This part closes a server's rear slot and carries one end of a plug-in card; 100,000 are needed a year. Measure x inward from its inner face, y up from the card's finger tips and z from the plate's lower edge: the board's back is at z 1.26 mm, its end at x 1.04, its two M3 screws at x 8.29, y 9.35 and 63.25, and its components reach z 15.33, where PCIe allows 17.3. The chassis takes an 18.42 mm wide plate, a 10.2 mm toe ending at y −15.16 and leaning out 5°, and an outward tab with its underside at y 104.86, spanning z −3.17 to 15.88; the tab needs a 4.42 mm screw slot at x −5.94, z 0, open toward −z, and a 3.8 mm peg notch at z 6.2, from its free edge to x −8. Screws may end 2.67 mm behind the 1.57 mm board, which shock loads with 20 N across its face.

The outline belongs to the chassis, so the free choices are how to hold the board and how to keep a long plate stiff. One piece of 0.86 mm DC01 steel, zinc plated, does both, and the volume pays for a progressive die.

Two ears 8 mm wide fold in behind the board. Each carries 10 N at 7.8 mm from its bend: 78 Nmm over 0.99 mm³ is 79 MPa, against at least 140 MPa yield. Plain sheet would give the M3 thread under two turns, so collars drawn 0.7 mm deep make it 1.56 mm long. They lie 5.9 mm clear of the bends.

A flange along the upper edge makes the plate about ten times stiffer. Its underside is at z 17.56, just over the height allowed and 2.2 mm over the components. Reliefs beside the ears and flange run 0.5 mm past each bend, so the sheet doesn't tear there.

The model, in FreeCAD:

```python
"""Bracket."""

import FreeCAD as App
import Part
from FreeCAD import Vector
from math import cos, radians, sin, tan

SCREWS = [(7.25, 9.35), (7.25, 63.25)]
SHEET, BEND_R = 0.86, 0.5
BRACKET_GAP, EAR_Z = 1.04, 1.26  # from the board's end; the board's back, which puts its front 2.83 inside the edge
BRACKET_W, BRACKET_L, BRACKET_TOP = 18.42, 120.02, 104.86
TOE_L, TOE_STEP, TOE_ANGLE, TOE_R = 7.27, 4.11, 5, 2
HEAD_L, HEAD_OUT, HEAD_IN, TAB_L = 3.9, 3.17, 2.54, 11.8
SLOT_W, SLOT_X = 4.42, 5.08  # for the chassis screw
PEG_NOTCH_Z, PEG_NOTCH_W, PEG_NOTCH_L, PRONG_Z = 6.2, 3.8, 3.8, -1
FLANGE_Y0, FLANGE_Y1, FLANGE_W = 2.6, 91.5, 2.9
RELIEF_W, FLANGE_RELIEF, EAR_RELIEF, RELIEF_RUN = 1.8, 1.9, 2.3, 3
EAR_W = 8
EAR_L, EAR_R, COLLAR_H = 12.5, 2, 0.7
THREAD = 3
EAR_X = SCREWS[0][0] + BRACKET_GAP
TOE_Y = BRACKET_TOP - BRACKET_L + TOE_L
X, Y, Z = Vector(1, 0, 0), Vector(0, 1, 0), Vector(0, 0, 1)


def rounded(corners, across, up):
    """A face from corners (x, y, radius), with x along across and y along up."""
    points = [across * c[0] + up * c[1] for c in corners]
    edges, ends = [], []
    for before, p, after, corner in zip(points[-1:] + points[:-1], points, points[1:] + points[:1], corners):
        radius = corner[2]
        start = end = p
        if radius:
            d0, d1 = (before - p).normalize(), (after - p).normalize()
            half = d0.getAngle(d1) / 2
            start, end = p + d0 * (radius / tan(half)), p + d1 * (radius / tan(half))
            middle = p + (d0 + d1).normalize() * (radius / sin(half) - radius)
            edges.append(Part.Arc(start, middle, end).toShape())
        ends.append((start, end))
    for (_, a), (b, _) in zip(ends, ends[1:] + ends[:1]):
        edges.append(Part.LineSegment(a, b).toShape())
    return Part.Face(Part.Wire(Part.sortEdges(edges)[0]))


def folded(middle, thickness, radius, across, up):
    """The section of bent sheet about its middle line."""
    points = [Vector(p[0], p[1], 0) for p in middle]
    runs = [(b - a).normalize() for a, b in zip(points, points[1:])]
    left, right = [], []
    for p, d0, d1 in zip(points, runs[:1] + runs, runs + runs[-1:]):
        side = Vector(-d0.y - d1.y, d0.x + d1.x, 0) * (thickness / 2 / (1 + d0.dot(d1)))
        turn = d0.x * d1.y - d0.y * d1.x
        r_left = r_right = 0  # the ends stay square
        if turn > 0:
            r_left, r_right = radius, radius + thickness
        elif turn < 0:
            r_left, r_right = radius + thickness, radius
        left.append((p.x + side.x, p.y + side.y, r_left))
        right.append((p.x - side.x, p.y - side.y, r_right))
    return rounded(left + right[::-1], across, up)


def bracket_edges():
    """Corners (y, z, radius) of the plate's lower and upper edge, from the toe to the head."""
    toe, shoulder, head, w = BRACKET_TOP - BRACKET_L, TOE_Y + TOE_STEP, BRACKET_TOP - HEAD_L, BRACKET_W
    lower = [(toe, TOE_STEP, TOE_R), (TOE_Y, TOE_STEP, 1), (shoulder, 0, 1)]
    for _, y in SCREWS:
        y0, y1 = y - EAR_W / 2, y + EAR_W / 2
        lower += [(y0 - RELIEF_RUN, 0, 1), (y0 - RELIEF_W, EAR_RELIEF, 0.5), (y0, EAR_RELIEF, 0),
                  (y1, EAR_RELIEF, 0), (y1 + RELIEF_W, EAR_RELIEF, 0.5), (y1 + RELIEF_RUN, 0, 1)]
    lower += [(head - HEAD_OUT, 0, 1), (head, -HEAD_OUT, 1)]
    upper = [(toe, w - TOE_STEP, TOE_R), (TOE_Y, w - TOE_STEP, 1), (shoulder, w, 1),
             (FLANGE_Y0 - RELIEF_W, w, 0.5), (FLANGE_Y0 - RELIEF_W, w - FLANGE_RELIEF, 0.5), (FLANGE_Y0, w - FLANGE_RELIEF, 0),
             (FLANGE_Y1, w - FLANGE_RELIEF, 0), (FLANGE_Y1 + RELIEF_W, w - FLANGE_RELIEF, 0.5), (FLANGE_Y1 + RELIEF_W, w, 0.5),
             (head - 1, w, 0.5), (head, w - HEAD_IN, 0.5)]
    return lower, upper


def bracket_tab():
    """Corners (x, z, radius) of the top tab, from its lower edge round to its upper edge."""
    x0, x1, r = -SHEET - SLOT_X + SLOT_W / 2, -SHEET - SLOT_X - SLOT_W / 2, SLOT_W / 2 - 0.01
    z0, z1, notch, n = PEG_NOTCH_Z - PEG_NOTCH_W / 2, PEG_NOTCH_Z + PEG_NOTCH_W / 2, PEG_NOTCH_L - TAB_L, PEG_NOTCH_W / 2 - 0.01
    return [(x0, -HEAD_OUT, 0.5), (x0, SLOT_W / 2, r), (x1, SLOT_W / 2, r), (x1, PRONG_Z, 0.5), (-TAB_L, PRONG_Z, 3),
            (-TAB_L, z0, 0.5), (notch, z0, n), (notch, z1, n), (-TAB_L, z1, 0.5), (-TAB_L, BRACKET_W - HEAD_IN, 1)]


lower, upper = bracket_edges()
x, top, high, ear_z = -SHEET / 2, BRACKET_TOP + SHEET, BRACKET_W - HEAD_IN, EAR_Z - SHEET / 2
toe = (x - TOE_L * sin(radians(TOE_ANGLE)), TOE_Y - TOE_L * cos(radians(TOE_ANGLE)))

section = folded([toe, (x, TOE_Y), (x, top + x), (-TAB_L, top + x)], SHEET, BEND_R, X, Y)
plate = section.translated(Z * -BRACKET_W).extrude(Z * (2 * BRACKET_W))
outline = rounded(lower + [(top, -HEAD_OUT, 0), (top, high, 0)] + upper[::-1], Y, Z).extrude(X * -TAB_L)
bracket = plate.common(outline)

# top tab
tab = rounded([(TAB_L, -HEAD_OUT, 0), *bracket_tab(), (TAB_L, high, 0)], X, Z)
tab = tab.translated(Y * BRACKET_TOP).extrude(Y * SHEET)
waste = Part.makeBox(2 * TAB_L, SHEET, 2 * BRACKET_W, Vector(-TAB_L, BRACKET_TOP, -BRACKET_W)).cut(tab)
bracket = bracket.cut(waste)

# stiffening flange
section = folded([(x, BRACKET_W - FLANGE_RELIEF), (x, BRACKET_W + x), (FLANGE_W, BRACKET_W + x)], SHEET, BEND_R, X, Z)
flange = section.translated(Y * FLANGE_Y0).extrude(Y * (FLANGE_Y1 - FLANGE_Y0))
bracket = bracket.fuse(flange)

for _, y in SCREWS:
    # ears
    section = folded([(x, EAR_RELIEF), (x, ear_z), (EAR_L, ear_z)], SHEET, BEND_R, X, Z)
    ear = section.translated(Y * (y - EAR_W / 2)).extrude(Y * EAR_W)
    corners = [e for e in ear.Edges if e.BoundBox.XMin > EAR_L - 0.01 and e.BoundBox.YLength < 0.01]
    ear = ear.makeFillet(EAR_R, corners)
    # tapped collars
    centre = Vector(EAR_X, y, EAR_Z)
    collar = Part.makeCylinder((THREAD + SHEET) / 2, SHEET + COLLAR_H, centre, -Z)
    bore = Part.makeCylinder(THREAD / 2, SHEET + COLLAR_H, centre, -Z)
    bracket = bracket.fuse(ear.fuse(collar).cut(bore))

result = bracket.removeSplitter()
Part.show(result)
```
